This housing surrounds the burrs of a coffee grinder and hangs a 10.4 kg motor in the body through 20 g knocks; heights are from the motor's face, angles from the right, anticlockwise. The motor has a 70 mm spigot and four M6 threads on an 85 circle, its shaft passes a 28 × 38 × 5 seal, and the rotor sweeps 98.6 mm across from height 12; above, a 103.92 mm carrier slides from height 34, with 10.2 mm wide ears over 10 mm springs on radius 59.5 at 85, 210 and 330 degrees, under a collar threaded M108 × 1.5. Body screws, M5, stand at x, y ±69, height 87; the cover sits at 118.5 on three M3 screws on radius 62 at 0, 120 and 240 degrees, beside a 4 mm sensor at 285 degrees; and grounds leave forward through a silicone flap, a 1.5 mm gasket squeezed to 1.25, to a flange 60.75 from the axis, with M4 screws at x ±26, height 21.5. Build 10,000 a year.

So many seats round one axis call for a casting that is finished on a lathe. I die cast it in aluminium A380, with one slide for the outlet, and turn the spigot's recess, seal seat, 104 mm guide and collar thread. Guide and thread are cut from the same side in one chucking, so the collar pushes the carrier squarely.

Four arms, 5 mm thick and 18 wide, reach the body's screws. An upright 20 g knock puts 510 N on each, 40 mm from the wall: 270 MPa in a bare arm, too much for this alloy. A gusset under each, 35 mm deep at the wall and 8 at the tip, brings the worst down to about 40 MPa; sideways knocks are still to be tested.

The floor is 5 mm thick and cored from below round the seal and motor screws. The cavity clears the rotor by 0.7 mm at the bottom and 1.1 at the top, so little coffee stays behind.

The part in FreeCAD (millimetres):

```python
"""Chamber."""

import FreeCAD as App
import Part
from FreeCAD import Vector
from math import radians, sin, sqrt, tan


def polar(radius, angle):
    """The place at a radius and an angle about Z, with its x axis pointing outward."""
    turn = App.Placement(Vector(0, 0, 0), App.Rotation(Vector(0, 0, 1), angle))
    return turn * App.Placement(Vector(radius, 0, 0), App.Rotation())


WIDTH = 180
SHELL_Z, SHELL_H = 18, 324
SHELL_TOP = SHELL_Z + SHELL_H
PORT = 69
PORT_D = 10
PORTS = [App.Placement(Vector(x, y, 0), App.Rotation()) for x in (-PORT, PORT) for y in (-PORT, PORT)]
MOTOR_Z = 255
SPIGOT_D = 70
MOTOR_SCREW_ANGLES = (45, 135, 225, 315)
MOTOR_SCREWS = [polar(85 / 2, a) for a in MOTOR_SCREW_ANGLES]
BURR_T = 9
BURR_GAP = 0.3
BURR_RECESS = 2
STOCK = 0.5  # on cast faces that are machined
FLOOR, FLOOR_T, SWEEP_R, CHAMBER_R, GUIDE_D = 11, 5, 50, 57.5, 104
ARM_Z, ARM_T, ARM_W = SHELL_TOP - MOTOR_Z, 5, 18
CHAMBER_H, RECESS_H = 118.5, 3.5
GUSSET_T, GUSSET_H = 5.5, (35, 8)  # under each arm: at the wall and at the tip
SEAL_D, SEAL_T, SEAL_Z, SEAL_LIP_D, SEAL_LEAD = 38, 5, RECESS_H + 0.3, 29, (0.3, 0.8)  # DIN 3760 seat
THREAD_D = 108
RELIEF_Z = 99
RELIEF_W = 4
RELIEF_D = 108.6
DISC_Z = FLOOR + 1
DISC_T = 6
LOWER_SEAT = DISC_Z + DISC_T
UPPER_SEAT = LOWER_SEAT + 2 * BURR_T + BURR_GAP
GUIDE_Z = UPPER_SEAT - BURR_GAP - BURR_RECESS - 0.7  # the guide starts just under the carrier at its lowest
THRUST_Z, EAR_T, EAR_W = 102, 8, 10.2
SPRING_R = 59.5
SPRING_D = 10
SPRING_L = 22
SPRING_Z = THRUST_Z - EAR_T - SPRING_L
SPRING_ANGLES = (85, 210, 330)  # uneven, so the carrier goes in one way only and brings a hopper magnet over the reed switch
SPRINGS = [polar(SPRING_R, a) for a in SPRING_ANGLES]
COVER_SCREWS = [polar(62, a) for a in (0, 120, 240)]
SENSOR_ANGLE = 285
SENSOR_D = 4
SENSOR = polar(62, SENSOR_ANGLE)
OUTLET_Y, OUTLET_W, OUTLET_H, OUTLET_SCREW_X = -59.5, 22, 21, 26
OUTLET_Z, OUTLET_SPIGOT = FLOOR + OUTLET_H / 2, 7  # the spout's flange seats on two spigots, which set the flap's squeeze
OUTLET_SCREWS = [
    App.Placement(Vector(x, OUTLET_Y, OUTLET_Z), App.Rotation(Vector(1, 0, 0), 90))
    for x in (-OUTLET_SCREW_X, OUTLET_SCREW_X)
]
FLAP_FITTED = 1.25


def rounded_wire(corners):
    """A closed wire through (point, fillet) corners; a fillet of 0 leaves the corner sharp."""
    stops = []
    for i, (point, radius) in enumerate(corners):
        if not radius:
            stops.append((point, None, point))
            continue
        back = (corners[i - 1][0] - point).normalize()
        ahead = (corners[(i + 1) % len(corners)][0] - point).normalize()
        half = back.getAngle(ahead) / 2
        reach = radius / tan(half)
        middle = point + (back + ahead).normalize() * (radius / sin(half) - radius)
        stops.append((point + back * reach, middle, point + ahead * reach))

    edges = []
    for i, (start, middle, end) in enumerate(stops):
        edges.append(Part.LineSegment(stops[i - 1][2], start).toShape())
        if middle is not None:
            edges.append(Part.Arc(start, middle, end).toShape())
    return Part.Wire(edges)


def turned(*points):
    """A solid of revolution about Z through (radius, z), or (radius, z, fillet)."""
    wire = rounded_wire([(Vector(r, 0, z), radius[0] if radius else 0) for r, z, *radius in points])
    return Part.Face(wire).revolve(Vector(0, 0, 0), Vector(0, 0, 1), 360)


def post(d, start, end, draft=0):
    """A round post, d across at start, that narrows toward end by its draft."""
    return turned((0, start), (d / 2, start), (d / 2 - abs(end - start) * tan(radians(draft)), end), (0, end))


def drafted_slot(length, width, start, end, draft, angle):
    """An upright slot, length by width at start, that narrows toward end by its draft."""
    inset = 2 * abs(end - start) * tan(radians(draft))

    def slot(length, width, z):
        x, r = (length - width) / 2, width / 2
        return Part.Wire([
            Part.LineSegment(Vector(-x, -r, z), Vector(x, -r, z)).toShape(),
            Part.Arc(Vector(x, -r, z), Vector(x + r, 0, z), Vector(x, r, z)).toShape(),
            Part.LineSegment(Vector(x, r, z), Vector(-x, r, z)).toShape(),
            Part.Arc(Vector(-x, r, z), Vector(-x - r, 0, z), Vector(-x, -r, z)).toShape(),
        ])

    solid = Part.makeLoft([slot(length, width, start), slot(length - inset, width - inset, end)], True, True)
    return solid.rotated(Vector(0, 0, 0), Vector(0, 0, 1), angle)


def drafted_window(width, height, radius, depth, draft):
    """A rounded rectangle at the outlet's face that narrows inward by its draft."""
    inset = depth * tan(radians(draft))

    def window(inset, y):
        x, z = width / 2 - inset, height / 2 - inset
        return rounded_wire([
            (Vector(i * x, y, OUTLET_Z + k * z), radius - inset) for i, k in ((-1, -1), (1, -1), (1, 1), (-1, 1))
        ])

    return Part.makeLoft([window(0, OUTLET_Y), window(inset, OUTLET_Y + depth)], True, True)


def island_outline(z, grow):
    """The outline at z of the spigot's ring with the four screws' bosses, grown by its draft."""
    ring, boss, screw = SPIGOT_D / 2 + 3.5 + grow, 6 + grow, 85 / 2
    root = sqrt(ring**2 - boss**2)

    def at(angle, x, y):
        return polar(x, angle).multVec(Vector(0, y, z))

    edges = []
    for angle in MOTOR_SCREW_ANGLES:
        edges += [
            Part.LineSegment(at(angle, root, -boss), at(angle, screw, -boss)).toShape(),
            Part.Arc(at(angle, screw, -boss), at(angle, screw + boss, 0), at(angle, screw, boss)).toShape(),
            Part.LineSegment(at(angle, screw, boss), at(angle, root, boss)).toShape(),
            Part.Arc(at(angle, root, boss), at(angle + 45, ring, 0), at(angle + 90, root, -boss)).toShape(),
        ]
    return Part.Wire(edges)


def placed(shape, locations):
    """A copy of the shape at each location."""
    copies = []
    for at in locations:
        copy = shape.copy()
        copy.Placement = at * shape.Placement
        copies.append(copy)
    return Part.makeCompound(copies)


def chamber_casting():
    top, pocket, bore, tip = CHAMBER_H + STOCK, FLOOR - FLOOR_T, GUIDE_D / 2 - STOCK, PORT * sqrt(2) - PORT_D / 2 - 1
    body = turned((0, -STOCK), (CHAMBER_R - 1.5, -STOCK), (CHAMBER_R, ARM_Z), (CHAMBER_R - 0.6, top), (0, top))
    for angle in (45, 135):
        body = body.fuse(drafted_slot(2 * PORT * sqrt(2) + ARM_W, ARM_W, ARM_Z, ARM_Z + ARM_T, 3, angle))
        body = body.fuse(drafted_slot(2 * tip, GUSSET_T, ARM_Z, ARM_Z - GUSSET_H[0], 1, angle))
    body = body.cut(turned((CHAMBER_R + 1, ARM_Z - GUSSET_H[0]), (tip, ARM_Z - GUSSET_H[1]), (tip, ARM_Z - GUSSET_H[0])))

    # the bosses are turned half round, so their seams lie inside the wall
    half_turn = (Vector(0, 0, 0), Vector(0, 0, 1), 180)
    spring_boss = turned((0, SPRING_Z - 4), (8.7, SPRING_Z - 4), (9.3, ARM_Z), (8.7, top), (0, top))
    body = body.fuse(placed(spring_boss.rotated(*half_turn), SPRINGS))
    bosses = [*COVER_SCREWS, SENSOR]
    body = body.fuse(placed(post(9.5, ARM_Z, top, 1.2).rotated(*half_turn), bosses))
    body = body.fuse(placed(post(8.5, ARM_Z, top, 1.2), [App.Placement(at.Base * 0.94, at.Rotation) for at in bosses]))

    body = body.fuse(drafted_window(OUTLET_W + 9, OUTLET_H + 9, 4, 15, -2))
    body = body.fuse(placed(post(8.4, 0, -15, -2), OUTLET_SCREWS))
    body = body.fuse(placed(post(OUTLET_SPIGOT, 0, FLAP_FITTED, 2), OUTLET_SCREWS))

    body = body.cut(turned((0, FLOOR), (SWEEP_R, FLOOR, 0.6), (bore, RELIEF_Z + 1), (bore + 0.8, RELIEF_Z + 2),
                           (bore + 1.2, top), (0, top)))
    body = body.cut(drafted_window(OUTLET_W, OUTLET_H, 2, 13, 3))
    body = body.cut(placed(post(SPRING_D + 0.6, SPRING_Z, top, -1.5), SPRINGS))

    # the ears' slots widen upward
    depth = top - THRUST_Z + EAR_T + 3
    grow = 2 * depth * tan(radians(1.5))
    sections = []
    for z, extra in ((top - depth, 0), (top, grow)):
        x, y = (12 + extra) / 2, (EAR_W + 0.6 + extra) / 2
        sections.append(Part.makePolygon([
            Vector(-6 - x, -y, z), Vector(-6 + x, -y, z), Vector(-6 + x, y, z), Vector(-6 - x, y, z), Vector(-6 - x, -y, z)
        ]))
    ear_slot = Part.makeLoft(sections, True, True)
    body = body.cut(placed(ear_slot, SPRINGS))

    # the floor is cored from below, round the seal's boss, the spigot's ring and the four screws
    ring, seat = SPIGOT_D / 2 - STOCK, SEAL_D / 2 - STOCK
    body = body.cut(turned((0, -STOCK), (ring, -STOCK), (ring - 0.5, pocket, 1), (23.5, pocket, 1), (23.2, RECESS_H), (seat, RECESS_H),
                           (seat - 0.4, SEAL_Z + SEAL_T - STOCK, 0.5), (SEAL_LIP_D / 2 - STOCK, SEAL_Z + SEAL_T - STOCK),
                           (SEAL_LIP_D / 2 - 0.8, FLOOR), (0, FLOOR)))
    island = Part.makeLoft(
        [island_outline(-STOCK, 0), island_outline(pocket, (pocket + STOCK) * tan(radians(4)))], True
    )
    body = body.cut(post(2 * (SWEEP_R + 2), -STOCK, pocket, 4).cut(island))
    edges = [
        e for e in body.Edges
        if abs(e.CenterOfMass.z - pocket) < 0.01 and e.Vertexes[0].Point.Length > SPIGOT_D / 2 + 1
    ]
    body = body.makeFillet(0.6, edges)

    motor_screw = turned((0, -STOCK), (3.85, -STOCK), (3.3, FLOOR - 3.42), (6.72, FLOOR), (0, FLOOR))
    body = body.cut(placed(motor_screw, MOTOR_SCREWS))
    return body.cut(placed(post(5.6, ARM_Z, ARM_Z + ARM_T, -4), PORTS))


MOUTH = [polar(0, SPRING_ANGLES[0])]  # the seams of the thread's bore fall in an ear's slot

result = (
    chamber_casting()
    .cut(post(WIDTH, -1, 0))
    .cut(post(WIDTH, CHAMBER_H, CHAMBER_H + 1))
    .cut(post(SPIGOT_D, 0, RECESS_H))
    .cut(post(SEAL_D, 0, SEAL_Z + SEAL_T))
    .cut(post(SEAL_LIP_D, 0, FLOOR))
    .cut(turned((0, RECESS_H), (SEAL_D / 2 + SEAL_LEAD[0], RECESS_H), (SEAL_D / 2, RECESS_H + SEAL_LEAD[1]), (0, RECESS_H + SEAL_LEAD[1])))
    .cut(placed(post(THREAD_D + 1, CHAMBER_H, CHAMBER_H - 1, 45), MOUTH))
    .cut(placed(post(SENSOR_D + 0.1, ARM_Z, CHAMBER_H), [SENSOR]))
    .cut(post(GUIDE_D, GUIDE_Z, CHAMBER_H))
    .cut(placed(post(RELIEF_D, RELIEF_Z, RELIEF_Z + RELIEF_W), MOUTH))
    .cut(placed(post(THREAD_D, RELIEF_Z, CHAMBER_H), MOUTH))
    .cut(placed(post(3, CHAMBER_H, CHAMBER_H - 7), COVER_SCREWS))
    .cut(placed(post(2.5, CHAMBER_H, CHAMBER_H - 9), COVER_SCREWS))
    .cut(placed(post(4, FLAP_FITTED, -8.5), OUTLET_SCREWS))
    .cut(placed(post(3.3, 0, -11), OUTLET_SCREWS))
    .removeSplitter()
)
Part.show(result)
```
